All leads and hoses of a positioning system end at this panel, which stands on a base plate with M6 threads on a 32 mm grid, beside a stage that passes over its leads 71 mm above the plate. It holds nine circular sockets with M16 bodies and 20 mm flanges, three M12 hose unions, two D-shaped connectors with shells 38.4 and 24.7 mm wide, 8 mm high, and M3 screws 47 and 33.3 mm apart, and one M4 earth stud. Sockets and D-shaped connectors must go in from the equipment side with their leads already fitted, the deepest reaching 32 mm behind the panel; people push plugs in by hand, and 20 panels are needed a year.

A bent angle gives an upright face and a foot from one blank, and the laser cuts all the openings in the same run. I use 2 mm 5052-H32, which takes a 2 mm inside bend radius.

The face is 260 mm wide and 60 mm high, 11 mm lower than the passing stage. Fourteen connections fit in two rows, 20 and 46 mm above the plate. Sockets get 16.2 mm holes and unions 12.2 mm. The two windows are 1 mm larger than their shells, so a connector's shell goes in from behind with its lead on. A 4.5 mm hole takes the earth stud.

The foot is 34 mm deep. Its two 6.6 mm holes are 160 mm apart, five grid steps. The free corners are rounded to 5 mm because hands work around them.

CAD program (CadQuery, mm):

```python
"""Connector panel. Bent angle for the sockets that lead to the cabinet.

The origin is the middle of the base plate's top, midway between four of its threads; Z is up.
"""

import cadquery as cq

CLEAR = {2: 2.4, 2.5: 2.9, 3: 3.4, 4: 4.5, 5: 5.5, 6: 6.6}
PANEL_X, PANEL_Y, PANEL_W, PANEL_H, PANEL_T, PANEL_FOOT = -260, 136, 260, 60, 2, 34  # the face stands clear of the passing stage's end, the foot reaches 12 under it
PANEL_BOLTS, PANEL_EARTH, PANEL_R = [(-240, 48), (-240, 208)], (22, 20), 5
SOCKET_HOLE = 16.2
UNION_HOLE = 12.2
D_SUB = {"Piezo": (38.4, 47), "Focus": (24.7, 33.3)}
D_SUB_H = 8
PORT_ROWS = {
    20: {"X air": 40, "Vacuum": 62, "X encoder": 86, "Piezo": 128, "X motor": 170, "Y limits": 196, "Z encoder": 222, "Z motor": 248},
    46: {"X limits": 28, "Y motor": 54, "Y encoder": 82, "Y air": 112, "Z limits": 190, "Focus": 232},
}
SIDES = (1, -1)

PORTS = {name: (y, z) for z, row in PORT_ROWS.items() for name, y in row.items()}
UNION_PORTS = [name for name in PORTS if name.endswith(("air", "Vacuum"))]
SOCKET_PORTS = [name for name in PORTS if name not in (*UNION_PORTS, *D_SUB)]
JACK_SCREWS = [(PORTS[name][0] + side * pitch / 2, PORTS[name][1]) for name, (_, pitch) in D_SUB.items() for side in SIDES]
PANEL_HOLES = {SOCKET_HOLE: [PORTS[name] for name in SOCKET_PORTS], UNION_HOLE: [PORTS[name] for name in UNION_PORTS], CLEAR[3]: JACK_SCREWS, CLEAR[4]: [PANEL_EARTH]}
PANEL_WINDOWS = [(*PORTS[name], shell + 1, D_SUB_H + 1, 2) for name, (shell, _) in D_SUB.items()]  # y, z, width, height, radius

panel = (
    cq.Workplane("XZ", origin=(0, PANEL_Y + PANEL_W / 2, 0))
    .polyline([(PANEL_X, 0), (PANEL_X + PANEL_FOOT, 0), (PANEL_X + PANEL_FOOT, PANEL_T), (PANEL_X + PANEL_T, PANEL_T), (PANEL_X + PANEL_T, PANEL_H), (PANEL_X, PANEL_H)])
    .close()
    .extrude(PANEL_W)
    .edges(cq.selectors.NearestToPointSelector((PANEL_X + PANEL_T, PANEL_Y, PANEL_T)))
    .fillet(PANEL_T)
    .edges(cq.selectors.NearestToPointSelector((PANEL_X, PANEL_Y, 0)))
    .fillet(2 * PANEL_T)
    .edges("(|X and >Z) or (|Z and >X)")
    .fillet(PANEL_R)
)
panel = panel.cut(cq.Workplane("XY").pushPoints(PANEL_BOLTS).circle(CLEAR[6] / 2).extrude(PANEL_T))

face = cq.Workplane("YZ", origin=(PANEL_X, 0, 0))
for diameter, holes in PANEL_HOLES.items():
    panel = panel.cut(face.pushPoints(holes).circle(diameter / 2).extrude(PANEL_T))
for y, z, width, height, radius in PANEL_WINDOWS:
    panel = panel.cut(face.center(y, z).rect(width, height).extrude(PANEL_T).edges("|X").fillet(radius))

result = panel
```
